We need the rod of an air cylinder that lifts by pulling. Datum is the face on which the piston stack seats. The stack is 88 mm long with a 20.1 mm bore, and an M20 × 1.5 lock nut, 24 mm high, clamps it from the far end. In the other direction, 347 mm from the datum, is the face of an eye tapped M16 × 1.5, 20 mm deep. Between them the rod slides 250 mm through a 28 mm bronze bush with a lip seal and a wiper. Fully drawn in, 25 mm of it stays outside. It pulls 7.5 kN on each lift, and 9 kN when the piston lands on its end buffer. The eye must be tightened with the cylinder assembled. Dry air, two shifts; 60 a year.

The seal decides the surface. I turn the rod from C45 bar, grind it to 27.92 mm and add 20 µm of hard chrome, which leaves it at 27.96 mm in the 28 mm bush.

The stack seats on the step from 28 to 20 mm. The thinner tail is 115 mm long: 88 for the stack, 24 for the nut and 3 to spare. The nose is 19.5 mm long, so it cannot bottom in the eye's 20 mm thread.

Both threads end in a 2.5 mm relief, so that nut and eye can run home. The relief behind the M16 thread is the weakest section: 13.6 mm, or 145 mm², which gives 62 N/mm² at 9 kN.

Two flats, 24 mm apart and 12 mm long, lie next to the eye. A spanner holds the rod there, and they stay outside the wiper over the full travel.

The part in build123d (millimetres):

```python
"""Piston rod. From the shoulder that bears on the stop tube."""

from build123d import *

ROD_D, ROD_GROUND = 28, 27.92  # ground under size for its chrome
ROD_L, ROD_THREAD, ROD_PITCH, ROD_TAIL, ROD_RELIEF = 347, 20, 1.5, 27, 2.5
NOSE_THREAD, ROD_NOSE = 16, 19.5  # screws into the eye
ROD_FLATS, ROD_FLATS_L = 24, 12
PISTON_L = 58
STOP_TUBE_L = 30
ROD_CLAMP = STOP_TUBE_L + PISTON_L


def half_section(*corners):
    """Half section of a turned piece, from corners (diameter, z) or (diameter, z, chamfer)."""
    spots, points = [Vector(c[0] / 2, c[1]) for c in corners], []
    for k, (corner, spot) in enumerate(zip(corners, spots)):
        beside = (spots[k - 1], spots[(k + 1) % len(spots)])
        points += [spot + (other - spot).normalized() * corner[2] for other in beside] if len(corner) > 2 else [spot]
    with BuildSketch(Plane.XZ) as sketch:
        with BuildLine():
            Polyline(points, close=True)
        make_face()
    return sketch.sketch


def grooved(d, groove):
    """The corners of an outside groove in a round of diameter d."""
    return [(d, groove[0][1]), *groove, (d, groove[1][1])]


end, top = -ROD_CLAMP - ROD_TAIL, ROD_L + ROD_NOSE
tail_relief, nose_relief = (d - 1.6 * ROD_PITCH for d in (ROD_THREAD, NOSE_THREAD))
with BuildPart() as part:
    revolve(half_section(
        (0, end), (ROD_THREAD, end, ROD_PITCH), *grooved(ROD_THREAD, [(tail_relief, -ROD_CLAMP), (tail_relief, ROD_RELIEF - ROD_CLAMP)]), (ROD_THREAD, 0),
        (ROD_GROUND, 0, 0.5), (ROD_GROUND, ROD_L, 1), (nose_relief, ROD_L), (nose_relief, ROD_L + ROD_RELIEF), (NOSE_THREAD, ROD_L + ROD_RELIEF),
        (NOSE_THREAD, top, ROD_PITCH), (0, top)), Axis.Z)
    with Locations((0, 0, ROD_L - ROD_FLATS_L)), PolarLocations(ROD_FLATS / 2, 2):
        Box(ROD_D, ROD_D, ROD_FLATS_L, align=(Align.MIN, Align.CENTER, Align.MIN), mode=Mode.SUBTRACT)

result = part.part
```
